In the open binder tank of a small printing robot, pumped glue returns from a hose and must reach a nozzle under the tank without mixing with the tank's contents. This part makes that link. Heights are from the tank's floor.

- It stands in a round recess, 24.4 mm across and 3 mm deep. From the middle of the recess an 18.5 mm hole for the nozzle runs down through the tank's bottom.
- The nozzle comes from below with an M6 thread 8 mm long, seats on the part's underside and is removed often.
- The hose fitting sits 34 mm up and 16 mm behind the pipe's axis, tilted back 35° from the vertical. Its shank is 4.9 mm across and 6 mm long.
- At the tank's rim, 68 mm up, a soft plug 5.6 mm across with a 10 mm flange closes the part. With the plug out, a wire must reach the nozzle in a straight line.
- Thinned wood glue, 100 ml/min at about 0.05 bar.
- Annual need: 10.

A straight pipe with a side branch meets both the wire and the hose. At ten a year I print it in PETG, upright. The branch leans only 35° from the vertical, so it needs no support.

The foot is 24 mm across, which leaves 0.2 mm all round for glue in the recess. The pipe tapers to 14 mm at the rim. Its 5 mm bore leaves walls of 4.5 mm there, thick enough to print tight, and the 5.6 mm plug squeezes into it.

A printed thread would wear as the nozzle comes and goes. The foot therefore has an 8 mm hole, 9.5 mm deep, for a brass M6 insert melted in. A 45° cone joins it to the bore, so that its roof prints without support.

The branch is 10 mm thick with a 3.5 mm bore. Its last 7 mm open to 5.2 mm for the fitting's shank, with 2.4 mm of wall around it.

CAD program (OpenSCAD, mm):

```openscad
// Standpipe. Leads the binder from its side branch down to the nozzle. Its top is plugged, so that the pump forces the binder through.
//
// With the plug pulled a wire clears pipe and nozzle, and with the tube pulled, barb and branch.

$fn = 96;
eps = 0.01;

LEAD_IN = 0.4;
M6_INSERT_D = 8;
INSERT_ROOM = 1.5;  // above the end of the nozzle's thread; also the height of the cone
RIM_Z = 107;
FLOOR_Z = 39;
STANDPIPE_TOP_D = 14;
STANDPIPE_FOOT_D = 24;
STANDPIPE_BORE = 5;
STANDPIPE_SOCKET = 3;
STANDPIPE_TOP_R = 1.5;
BRANCH_Z = 50;
BRANCH_LEAN = 35;
BRANCH_L = 28;
BRANCH_D = 10;
BRANCH_BORE = 3.5;
NOZZLE_THREAD_L = 8;
BARB_SHANK_D = 5.2;
BARB_SHANK_L = 6;

foot = STANDPIPE_FOOT_D / 2;
bore = STANDPIPE_BORE / 2;
top = RIM_Z - FLOOR_Z;

module on_branch() {
    translate([0, 0, BRANCH_Z - FLOOR_Z])
        rotate([0, -BRANCH_LEAN, 0])
            children();
}

module body() {
    taper = atan((foot - STANDPIPE_TOP_D / 2) / top);
    // centre of the rounding between the tapered side and the top
    round_x = STANDPIPE_TOP_D / 2 - STANDPIPE_TOP_R * (1 - sin(taper)) / cos(taper);
    round_z = top - STANDPIPE_TOP_R;
    steps = 24;

    rotate_extrude()
        polygon(concat(
            [[0, -STANDPIPE_SOCKET], [foot - LEAD_IN, -STANDPIPE_SOCKET],
             [foot, LEAD_IN - STANDPIPE_SOCKET], [foot, 0]],
            [for (i = [0 : steps])
                let (a = taper + (90 - taper) * i / steps)
                [round_x + STANDPIPE_TOP_R * cos(a), round_z + STANDPIPE_TOP_R * sin(a)]],
            [[0, top]]
        ));
}

module branch_bore() {
    cylinder(d = BRANCH_BORE, h = BRANCH_L + eps);
    translate([0, 0, BRANCH_L - BARB_SHANK_L - 1])
        cylinder(d = BARB_SHANK_D, h = BARB_SHANK_L + 1 + eps);
}

module pipe_bore() {
    insert = M6_INSERT_D / 2;
    depth = NOZZLE_THREAD_L + INSERT_ROOM - STANDPIPE_SOCKET;

    rotate_extrude()
        polygon([
            [0, -STANDPIPE_SOCKET - eps], [insert, -STANDPIPE_SOCKET - eps],
            [insert, depth], [bore, depth + INSERT_ROOM],
            [bore, top - LEAD_IN], [bore + LEAD_IN, top],
            [bore + LEAD_IN, top + eps], [0, top + eps]
        ]);
}

difference() {
    union() {
        body();
        on_branch() cylinder(d = BRANCH_D, h = BRANCH_L);
    }
    on_branch() branch_bore();
    pipe_bore();
}
```
